- Forms the bottom, back and top of a welded water tank round an incubator chamber. 3,000 a year.
- Datum: x from the centre, y back from the cabinet front, z from chamber mid-height.
- Chamber outside: 543 wide, 683 high, back at y 511.7. Water gap 27 all round.
- Tank front ends at y 2.7; side sheets close the ends at x ±298.5.
- Stays 570 long have 15 mm flanges against this piece, welded from outside: below, from y 170 and 340 rearward; behind, from x ±90 toward -x.
- Top: well 312 x 204, R13, at (66, 310); 8 mm pipe bores at (250, 60) and (195, 60); 20 mm boss spigot at (285, 480).
- Bottom: drain bore 8 at (207, 80); flat for a heating mat.
- Back: 35 mm tube at x -210, z 255.5.
- Water at 37 °C, 0.07 bar at the bottom; bulge under 2 mm.

The piece stands in warm water for years and is welded all round, so it is stainless 304. I cut it by laser and fold it as one U. Two bends then replace two long welded seams at the rear corners.

The stays decide the thickness. The widest strip, from a stay's weld to a side, is 215 mm. As a clamped strip of 1.2 mm sheet under 0.07 bar it bows about 1.2 mm, inside the 2 mm allowed.

Twelve 6 mm holes in the bottom and twelve in the back, at 100 mm pitch, lie over the stay flanges. The welder fills them from outside, as the stays can no longer be reached from within. The heating mat is stuck over the twelve in the bottom, so those welds must be ground flush first: a proud bead would hold the mat off the sheet.

The openings for well, boss and tube are 0.1 to 0.2 mm over size, to slip on and still weld tight. The three pipe holes are only 8 mm, the pipes' bore, so each 10 mm pipe ends on the sheet.

CAD program (FreeCAD, mm):

```python
"""Jacket."""

import FreeCAD as App
import Part
from FreeCAD import Vector

SHEET = 1.2
ROOM_W = 541
ROOM_H = 681
ROOM_D = 508
ROOM_Z = 452.5
LINER = 1
FRONT_WALL = 1.5
PANEL = SHEET + FRONT_WALL
WATER = 27
ROOM_BACK = PANEL + ROOM_D + LINER
TANK_X, TANK_H, TANK_BACK = ROOM_W / 2 + LINER + WATER, ROOM_H + 2 * (LINER + WATER + SHEET), ROOM_BACK + WATER + SHEET
TANK_Z0, TANK_Z1 = ROOM_Z - TANK_H / 2, ROOM_Z + TANK_H / 2
STAY_X = (-90, 90)
STAY_Y = (170, 340)
PLUG_D, PLUG_IN, PLUGS = 6, 9, range(-250, 251, 100)  # plug welds along a stay's flange
WELL_AT, WELL_W, WELL_D = (66, 310), 312, 204
FLOAT_AT = (285, 480)
PORT_X = -210
PORT_Z = 708
PORT_D = 35
PIPE_D = 10
FILL, VENT, DRAIN = (250, 22, 863, 60, TANK_Z1), (195, -8, 859, 60, TANK_Z1), (207, 38, 46, 80, TANK_Z0)


def upright(y=0, z=0):
    """The plane across x and z at y; heights on it count from z."""
    return App.Placement(Vector(0, y, z), App.Rotation(Vector(1, 0, 0), 90))


def level(z=0):
    return App.Placement(Vector(0, 0, z), App.Rotation())


def holes(plane, diameter, spots, reach=5):
    return [
        Part.makeCylinder(diameter / 2, 2 * reach, Vector(x, y, -reach)).transformed(plane.toMatrix())
        for x, y in spots
    ]


def block(inset, radius):
    """The tank's outline, drawn in by inset at the top, bottom and back, with its back bends rounded."""
    back = TANK_BACK - inset
    box = Part.makeBox(2 * TANK_X, back - PANEL, TANK_H - 2 * inset, Vector(-TANK_X, PANEL, inset - TANK_H / 2))
    bends = [e for e in box.Edges if abs(e.CenterOfMass.x) < 0.01 and abs(e.CenterOfMass.y - back) < 0.01]
    return box.makeFillet(radius, bends)


def slab(width, height, radius, z0, z1):
    box = Part.makeBox(width, height, z1 - z0, Vector(-width / 2, -height / 2, z0))
    corners = [e for e in box.Edges if abs(e.CenterOfMass.z - (z0 + z1) / 2) < 0.01]
    return box.makeFillet(radius, corners)


top = TANK_H / 2
jacket = block(0, 2 * SHEET).cut(block(SHEET, SHEET))

cuts = [slab(WELL_W + 0.2, WELL_D + 0.2, 13.1, 0, TANK_H).translated(Vector(*WELL_AT, 0))]
cuts += holes(level(top), 20.1, [FLOAT_AT])
cuts += holes(level(-top), PLUG_D, [(x, y + PLUG_IN) for x in PLUGS for y in STAY_Y])
cuts += holes(upright(TANK_BACK), PLUG_D, [(x - PLUG_IN, z) for x in STAY_X for z in PLUGS])
for x, _, _, y, z in (FILL, VENT, DRAIN):
    cuts += holes(level(z - ROOM_Z), PIPE_D - 2, [(x, y)])
cuts += holes(upright(TANK_BACK, -ROOM_Z), PORT_D + 0.2, [(PORT_X, PORT_Z)])

result = jacket.cut(cuts)
Part.show(result)
```
